- Rotating column that carries a robot's upper half. Datum: its axis, and the underside of the lower bearing at z = 0.
- Two 40 x 80 x 18 mm ball bearings, the upper one's underside at z = 118.
- Above them, from z = 136: a belt pulley 33 mm long, then a flange with 25 mm of bore, both 40 mm, both turning with the column.
- From below: a slip ring's 19.9 mm stub, up to z = −1, held against turning by a radial M5 screw at z = −14. The slip ring's body begins at z = −26. Its wires go up through the column.
- Locknuts for M40 x 1.5 are available, 9 mm high.
- Loads: 1.3 kN of weight, up to 450 N m of bending just before the robot tips over a corner, 20 N m of torque from the belt, either way round.
- 25 a year.

Bending decides the section, and it is worst beside the keyway. A tube of 40 mm with a 20 mm bore and a keyway 5 mm deep has a section modulus of about 4,800 mm³, so 450 N m gives 94 MPa. C45 steel bears that easily, and stands up to threads and pressed bearings. It is turned from thick-walled tube.

Between the bearings the column is 48 mm, which gives each inner ring a 4 mm shoulder. Both seats are 0.01 mm over 40 for a press fit. A nut below holds the lower ring. One nut on top clamps flange, pulley and upper ring against the shoulder in a single stack.

One 12 x 8 x 50 key reaches through both pulley and flange, so torque passes between them without relying on the nut. Above the upper bearing the column is 0.07 mm under size, so both slide on.

The 20 mm bore takes the slip ring's stub and its wires. The M5 screw has 8 mm of wall.

The part in CadQuery (millimetres):

```python
"""Column. Here z is the height above the floor: the brief's z = 0, the lower bearing's underside, is at z = 105."""

import cadquery as cq

EDGE = 0.5  # lead-in chamfer
SMALL_EDGE = 0.3  # on the low shoulder above the nut
K6 = 0.01
SLIP = -0.02
BEARINGS = {"6208": (40, 80, 18)}  # bore, outside, width
DECK_T = 10
DECK_Z = 231
DECK_TOP = DECK_Z + DECK_T
KEY_W, KEY_H, KEY_LENGTH, KEY_Z, KEY_FLOOR = 12, 8, 50, 270, 15
COLUMN_BEARING_Z = 105, DECK_TOP - BEARINGS["6208"][2]
E8 = -0.07  # on 40 mm, where the pulley and the flange slide over the key
COLUMN_BORE = 20
COLUMN_SCREW_Z = 91
COLUMN_NUT_T = 9
COLUMN_START, COLUMN_END = 86, 310
SCREW_D, SCREW_DEPTH = 5, 9

bore_r = COLUMN_BORE / 2
nut_r = 36 / 2
slip_r = (40 + SLIP) / 2
seat_r = (40 + K6) / 2
collar_r = 48 / 2
key_r = (40 + E8) / 2
nut_z = COLUMN_BEARING_Z[0] - COLUMN_NUT_T
lower_z = COLUMN_BEARING_Z[0] + BEARINGS["6208"][2]
upper_z = COLUMN_BEARING_Z[1]

# (radius, z) up the outside and down the bore; where a seat changes by hundredths only, a short taper leads in
half_section = [
    (bore_r + EDGE, COLUMN_START),
    (nut_r - EDGE, COLUMN_START),
    (nut_r, COLUMN_START + EDGE),
    (nut_r, nut_z),
    (slip_r - SMALL_EDGE, nut_z),
    (slip_r, nut_z + SMALL_EDGE),
    (slip_r, COLUMN_BEARING_Z[0] - EDGE),
    (seat_r, COLUMN_BEARING_Z[0]),
    (seat_r, lower_z),
    (collar_r - EDGE, lower_z),
    (collar_r, lower_z + EDGE),
    (collar_r, upper_z - EDGE),
    (collar_r - EDGE, upper_z),
    (seat_r, upper_z),
    (seat_r, DECK_TOP),
    (key_r, DECK_TOP + EDGE),
    (key_r, COLUMN_END - EDGE),
    (key_r - EDGE, COLUMN_END),
    (bore_r + EDGE, COLUMN_END),
    (bore_r, COLUMN_END - EDGE),
    (bore_r, COLUMN_START + EDGE),
]
shaft = cq.Workplane("XZ").polyline(half_section).close().revolve(360, (0, 0), (0, 1))

keyway = (
    cq.Workplane("YZ", origin=(KEY_FLOOR, 0, KEY_Z))
    .slot2D(KEY_LENGTH, KEY_W, 90)
    .extrude(KEY_H)
)

# slip ring screw, tapped through the wall into the bore
screw_hole = (
    cq.Workplane("YZ", origin=(nut_r, 0, COLUMN_SCREW_Z))
    .circle(SCREW_D / 2)
    .extrude(-SCREW_DEPTH)
)

result = shaft.cut(keyway).cut(screw_hole)
```
